- Fixed axle for the return pulley of a belt drive. It does not turn, but is drawn back to tighten the belt. Datum: middle of the pulley; mm.
- Two ball bearings, bore 12, width 8, stand in the pulley with their inner sides 3.5 from the middle. Their outer rings turn with the pulley.
- A fork holds the axle: cheeks from 15 to 25 each side of the middle, with open slots 8.2 high.
- M5 screws, 20 each side of the middle and square to the axle, pull it along the slots by locknuts.
- Belt pull: up to 1,344 N, toward the open end of the slots.
- Required: 400 a year.

The axle needs a round middle for bearings and ends that cannot turn. I turn it from C45, mill the ends square, grind it and blacken it.

The middle is 11.99 mm in diameter, a sliding fit for inner rings that stand still. Two circlip grooves, 11.5 mm from the middle, hold the bearings on. Each end is an 8 mm square that slides in the 8.2 mm slot and gives the locknut a flat seat. Its corners are turned to 10.7 mm, which eases it into the slot. A 5.5 mm cross hole passes the M5 screw.

Each bearing presses with 672 N, 12.5 mm inside its screw. At the middle that gives 672 × 12.5 / 170 mm³ = 50 MPa, and at the root of the square 672 × 5.2 / 85 mm³ = 41 MPa. Both are small for C45. The axle is 50 mm long, flush with the cheeks.

CAD program (build123d, mm):

```python
"""Idler shaft. Square ends slide in the block's slots; the tension screws pass through them."""

from build123d import *

AHEAD = (1, 0, 0)
SIDES = (-1, 1)
ON_BASE, FROM_TOP = (Align.CENTER, Align.CENTER, Align.MIN), (Align.CENTER, Align.CENTER, Align.MAX)
CLEAR = {3: 3.4, 4: 4.5, 5: 5.5}
LEAD_IN = 0.3
SMALL_BEARING = (12, 28, 8, 17.1)
IDLER_SHAFT_CLIP = (11.5, 1, 1.1, 1.8, 3.3)
SEAT_PLAY = 0.02
CHEEK_IN = 15
CHEEK_OUT = 25
IDLER_SQUARE = 8
IDLER_PLAY = 0.2
IDLER_STUB = 10.7  # the squares' turned corners lead into the slots
IDLER_BEARING_IN = 3.5
IDLER_BEARING_OUT = IDLER_BEARING_IN + SMALL_BEARING[2]
TENSION_Y = (CHEEK_IN + CHEEK_OUT) / 2


def facing(at, out):
    """The place at a point on a face, with z pointing out of it."""
    return Plane(at, z_dir=out).location


def drilled(points, out, d, depth):
    with Locations(*[facing(p, out) for p in points]):
        Cylinder(d / 2, depth, align=FROM_TOP, mode=Mode.SUBTRACT)


def ring(outside, bore, length):
    with BuildPart() as part:
        Cylinder(outside / 2, length, align=ON_BASE)
        Cylinder(bore / 2, length, align=ON_BASE, mode=Mode.SUBTRACT)
    return part.part


IDLER_SHOULDER, IDLER_SHAFT_D = CHEEK_IN - IDLER_PLAY, SMALL_BEARING[0] - SEAT_PLAY / 2

d, (groove, _, wide) = IDLER_SHAFT_D, IDLER_SHAFT_CLIP[:3]
with BuildPart() as shaft:
    Cylinder(d / 2, 2 * IDLER_SHOULDER)
    chamfer(shaft.edges().filter_by(GeomType.CIRCLE), LEAD_IN)
    with BuildSketch():
        Rectangle(IDLER_SQUARE, IDLER_SQUARE)
        Circle(IDLER_STUB / 2, mode=Mode.INTERSECT)
    extrude(amount=CHEEK_OUT, both=True)
    with Locations((0, 0, IDLER_BEARING_OUT), (0, 0, -IDLER_BEARING_OUT - wide)):
        add(ring(d + 1, groove, wide), mode=Mode.SUBTRACT)
    drilled([(IDLER_SQUARE / 2, 0, s * TENSION_Y) for s in SIDES], AHEAD, CLEAR[5], IDLER_SQUARE)

result = shaft.part
```
